Four of these stand under a 42 g quadcopter, one below each motor; one may land first and take the whole 0.41 N. Datum: motor axis at floor level, x outward, mm.

- Motor: can 7 x 20, lower end at z 5.3, pressed in from above. It makes about 3 W of heat at full throttle and stands in the propeller's downwash.
- Its two 0.5 mm wires leave from below and must reach the hollow arm at x -13.5.
- Pod above: flat joint at z 16.5, 12 wide, from x -13.5 to 10.6. A 1.4 mm screw goes up at x 10.7; a 1.25 hole at (-13.56, 1.45) takes a locating peg.
- Arm cover: two steps at z 15.2, x -14.7 to -13.5, either side of a 1.1 tongue, clamp the inner end.
- Lamp: flange underside z 16.7 at x 7, leads at y ±1.27; must not drop.
- Rubber foot: flat top at z 3, T-shaped pocket 2.26 long, neck 1.26, head 2.26, 1.86 deep.
- 800,000 a year.

One shape has to hold the can, lead its wires and carry the foot. I mould it in ABS, parted at the flat joint, with walls of about 1 mm on the motor's flanks. Four crush ribs, 3.5 mm high, grip the can's lower end at 6.9 mm, and a 4.8 mm recess in the floor leaves room for the wires to turn.

From there a slot 1.3 mm wide runs up a curved strut, 3.8 mm wide, into the arm. The strut also braces the leg against the arm in a hard landing. A window 4.8 x 7.4 mm on each flank bares the can to the downwash. Two side slides form the windows, the gap above the strut and the neck of the foot's lug, which its head undercuts by 0.5 mm on each side.

Only one screw is needed, at the outer tip. The inner end has two toes for the cover to clamp and a 1.1 mm peg to locate it. A small finger between the lamp's leads keeps the lamp up. Below, a T-shaped lug with a 1.2 mm neck and 2.2 mm head holds the foot.

CAD program (CadQuery, mm):

```python
"""Leg."""

import math
import cadquery as cq

SQUARE = 65
REACH = SQUARE / math.sqrt(2)  # from the middle to a motor
SEAM = 16.5
WALL = 1.0
DRAFT = 1.5
ARM = [
    (12, 4.6, 20.4, 13.8, 2.1, 2.2),
    (17, 4.0, 20.2, 13.8, 2.1, 2.2),
    (21, 3.4, 19.9, 13.8, 2.1, 2.2),
    (26, 3.2, 19.8, 13.8, 2.1, 2.2),
    (32, 3.2, 19.8, 13.8, 2.1, 2.2),
    (36, 3.7, 19.9, 14.2, 2.3, 2.6),
    (40, 5.0, 20.0, 14.6, 2.8, 3.5),
    (44, 5.9, 20.1, 14.7, 3.2, 4.0),
    (47, 6.0, 20.1, 14.7, 3.2, 4.0),
    (50, 5.4, 20.0, 14.7, 3.2, 4.0),
    (53, 4.0, 19.8, 14.8, 3.0, 3.5),
    (55.5, 2.1, 19.6, 14.9, 2.6, 3.0),
    (56.6, 1.0, 19.4, 15.0, 2.4, 2.6)]
MOTOR_D = 7
MOTOR_Z = 5.3
GRIP_D = MOTOR_D - 0.1
LEG_RIB_H = 3.5
LEG_RIB_TURNS = (30, 150, 210, 330)
TIP_X, TIP_D, TIP_SEAT = 10.7, 3.4, 14.4
LAMP_X = 7
FOOT_H = 3
LEG = ((FOOT_H, 4.6, 5.2, 4.4), (15.6, 5.0, 8.3, 5.3))  # height, then how far the outline reaches inward, outward and sideways
LEG_ROOM = ((MOTOR_Z, 3.55, 3.55, 3.55), (SEAM + 0.1, 3.9, 7.4, 4.4))
WINDOW_W, WINDOW_Z, SILL = 4.8, (6.8, 14.2), (0.9, 0.3)  # the sill under each window: its height, and how far it stands out
STRUT_UNDER = ((-4.8, 3.4), (-6.9, 8.9), (-13, 14.4))
STRUT_OVER = ((-4.2, 7.6), (-6.6, 11.1), (-10.8, 14.8))
STRUT_W, WIRE_SLOT = 3.8, 1.3
LUG_L, LUG_NECK, LUG_HEAD, LUG_STEP = 2.2, 1.2, 2.2, 0.9  # T-lug that the foot is pulled over
JOINT = 32.5
STEP_Z = 15.2
TOE_L = 1.2
PEG_AT, PEG_D, PEG_H = (32.4, 1.45), 1.1, 1.2
CLEAR_D = 1.55


def slope(degrees):
    return math.tan(math.radians(degrees))


def even(rows, count):
    """Rows at even steps, on curves that pass through the given ones and never overshoot them."""
    steps = [math.hypot(b[0] - a[0], max(abs(b[1] - a[1]), abs(b[2] - a[2]))) for a, b in zip(rows, rows[1:])]
    rates = [[(v - u) / h for u, v in zip(a, b)] for a, b, h in zip(rows, rows[1:], steps)]
    slopes = [rates[0], *([2 * p * q / (p + q) if p * q > 0 else 0 for p, q in zip(a, b)] for a, b in zip(rates, rates[1:])), rates[-1]]
    out = []
    for i in range(count):
        s, k = i * sum(steps) / (count - 1), 0
        while k < len(steps) - 1 and s > steps[k]:
            s, k = s - steps[k], k + 1
        t, h = s / steps[k], steps[k]
        out.append([(1 + 2 * t) * (1 - t) ** 2 * a + t * (1 - t) ** 2 * h * p + t * t * (3 - 2 * t) * b + t * t * (t - 1) * h * q
                    for a, b, p, q in zip(rows[k], rows[k + 1], slopes[k], slopes[k + 1])])
    return out


def arch(x, half, base, crest, full, draft):
    """A section across x from the seam to the crest; its drafted flanks run on past the seam, to be trimmed there."""
    rise, spans = crest - base, 16
    lean = min(draft * abs(rise), 0.3 * half)
    turns = [k * math.pi / 600 for k in range(601)]
    lifts = [math.sin(t) ** (2 / full) if 0 < k < 600 else 0 for k, t in enumerate(turns)]
    fine = [cq.Vector(x, (half - lean * r) * math.copysign(abs(math.cos(t)) ** (2 / full), math.cos(t)), base + rise * r)
            for t, r in zip(turns, lifts)]
    run = [0]
    for a, b in zip(fine, fine[1:]):
        run.append(run[-1] + (b - a).Length)
    points, i = [fine[0]], 0
    for k in range(1, spans):
        s = run[-1] * k / spans
        while run[i + 1] <= s:
            i += 1
        points.append(fine[i] + (fine[i + 1] - fine[i]) * ((s - run[i]) / (run[i + 1] - run[i])))
    points.append(fine[-1])
    up, down = (cq.Vector(0, -lean, way * rise).normalized() * (run[-1] / spans) for way in (1, -1))
    points = [points[0] - up, *points, points[-1] + down]
    return cq.Wire.assembleEdges([
        cq.Edge.makeSpline(points, tangents=[up, down], parameters=list(range(spans + 3)), scale=False),
        cq.Edge.makeLine(points[-1], points[0])])


def pod_half(inset=0.0):
    """The lower half of arm and pod, about the motor's axis; with an inset, what lies that far inside it."""
    rows = even([(x, half, bottom, m) for x, half, _, bottom, _, m in ARM], 26)
    sections = []
    for a, (x, half, crest, full), b in zip([rows[0], *rows], rows, [*rows[1:], rows[-1]]):
        wide, high = (math.hypot(1, (b[i] - a[i]) / (b[0] - a[0])) for i in (1, 2))
        half, crest = half - inset * wide, crest + inset * high
        if half > 0.6 and SEAM - crest > 0.4:
            sections.append(arch(x, half, SEAM, crest, full, slope(DRAFT) * min(wide, 3)))
    return cq.Workplane(obj=cq.Solid.makeLoft(sections)).translate((-REACH, 0, 0))


def post(x, y, z0, z1, d, draft=0.7):
    """A round boss, pin or cored hole that is d across at z1 and grows toward its root at z0."""
    h = abs(z1 - z0)
    return cq.Workplane(obj=cq.Solid.makeCone(
        d / 2 + h * slope(draft), d / 2, h, cq.Vector(x, y, z0), cq.Vector(0, 0, z1 - z0)))


def rib(xs, ys, z0, z1, draft=0.7):
    """A block that spans xs and ys at z1 and grows toward its root at z0."""
    g = abs(z1 - z0) * slope(draft)
    length, width = xs[1] - xs[0], ys[1] - ys[0]
    return (
        cq.Workplane("XY", origin=(sum(xs) / 2, sum(ys) / 2, z0))
        .rect(length + 2 * g, width + 2 * g)
        .workplane(offset=z1 - z0)
        .rect(length, width)
        .loft(ruled=True)
    )


def egg(z, inward, outward, sideways):
    """A level section of the leg."""
    turns = [k * math.pi / 8 for k in range(16)]
    points = [cq.Vector(math.cos(t) * (outward if math.cos(t) > 0 else inward), math.sin(t) * sideways, z) for t in turns]
    return cq.Wire.assembleEdges([cq.Edge.makeSpline(points, periodic=True, parameters=list(range(17)))])


def egg_loft(rows):
    return cq.Workplane(obj=cq.Solid.makeLoft([egg(*row) for row in rows], True))


def leg_room(grow=0.0):
    return egg_loft([(z, *(r + grow for r in reach)) for z, *reach in LEG_ROOM])


def leg_ribs():
    """The crush ribs that grip the can's lower end, with their lead-in."""
    top = MOTOR_Z + LEG_RIB_H
    ribs = cq.Workplane()
    for turn in LEG_RIB_TURNS:
        ribs = ribs.union(
            rib((GRIP_D / 2 + 0.03, 6), (-0.25, 0.25), MOTOR_Z, top, 0.5).rotate((0, 0, 0), (0, 0, 1), turn))
    lead_in = cq.Solid.makeCone(GRIP_D / 2, GRIP_D / 2 + 0.5, 1, cq.Vector(0, 0, top - 1))
    return ribs.intersect(leg_room(0.2)).cut(lead_in)


def window_sills():
    (z0, *foot), (z1, *head) = LEG
    top, (height, out) = WINDOW_Z[0], SILL
    rings = [(z, *(a + (b - a) * (z - z0) / (z1 - z0) + g for a, b in zip(foot, head)))
             for z, g in ((top - height, -0.1), (top, out))]
    return egg_loft(rings).intersect(rib((0.5 - WINDOW_W / 2, WINDOW_W / 2 - 0.5), (-8, 8), 0, SEAM, 0))


def wedge(outline, width, draft):
    """An outline in x and z, as a plate that is width thick at the seam and changes by the draft toward the floor."""
    return outline.extrude(5, both=True).intersect(rib((-20, 5), (-width / 2, width / 2), 0, SEAM, draft))


def wire_slot():
    """The slot that leads the motor's wires from under the can, up the strut and into the arm."""
    line = [(-15, 1), (-1.25, 1), (-1.25, MOTOR_Z + 0.6), (-4.5, MOTOR_Z + 0.6), (-4.85, SEAM), (-15, SEAM)]
    return wedge(cq.Workplane("XZ").polyline(line).close(), WIRE_SLOT, 0.6)


def leg_window():
    return (
        cq.Workplane("XY", origin=(0, 0, sum(WINDOW_Z) / 2))
        .box(WINDOW_W, 40, WINDOW_Z[1] - WINDOW_Z[0])
        .edges("|Y")
        .fillet(0.5)
    )


def foot_lug():
    neck = (
        cq.Workplane("XY", origin=(0, 0, FOOT_H - LUG_STEP))
        .box(LUG_L, LUG_NECK, LUG_STEP, centered=(True, True, False))
    )
    head = (
        cq.Workplane("XY", origin=(0, 0, FOOT_H - 2 * LUG_STEP))
        .box(LUG_L, LUG_HEAD, LUG_STEP, centered=(True, True, False))
        .faces("<Z")
        .edges("|X")
        .chamfer(0.4)
    )
    return neck.union(head)


def make_leg():
    under, over = STRUT_UNDER, STRUT_OVER
    strut = (
        cq.Workplane("XZ")
        .moveTo(*under[0])
        .threePointArc(under[1], under[2])
        .lineTo(*over[2])
        .threePointArc(over[1], over[0])
        .lineTo(-3.9, under[0][1])
        .close()
    )
    start = JOINT - REACH
    leg = (
        egg_loft(LEG)
        .edges("<Z")
        .fillet(0.5)
        .union(pod_half())
        .union(wedge(strut, STRUT_W, -0.6))
        .union(window_sills())
        .intersect(rib((start - TOE_L, 20), (-10, 10), 0, SEAM, 0))
        .cut(pod_half(WALL))
        .cut(leg_room())
        .union(leg_ribs())
        .cut(post(0, 0, MOTOR_Z + 0.1, FOOT_H + 1.2, 4.8))
    )
    # the toes that lie on the cover's steps, and the peg
    leg = (
        leg.union(rib((start - TOE_L, start + 1), (-3, 3), 13, SEAM, 0).intersect(pod_half(WALL / 2)))
        .cut(rib((start - 2 * TOE_L, start), (-8, 8), 0, STEP_Z, 0))
    )
    peg = post(PEG_AT[0] - REACH, PEG_AT[1], SEAM - 0.2, SEAM + PEG_H, PEG_D).edges(">Z").chamfer(0.3)
    leg = leg.union(peg).union(post(TIP_X, 0, SEAM, TIP_SEAT, TIP_D - 0.05))
    # a finger between the lamp's leads keeps the lamp in its seat
    leg = leg.union(rib((LAMP_X + 0.8, TIP_X - 1.2), (-0.5, 0.5), SEAM - 1.1, SEAM))
    clearance = cq.Workplane("XY", origin=(TIP_X, 0, SEAM)).circle(CLEAR_D / 2).extrude(-3)
    return leg.cut(clearance).cut(wire_slot()).cut(leg_window()).union(foot_lug())


result = make_leg()
```
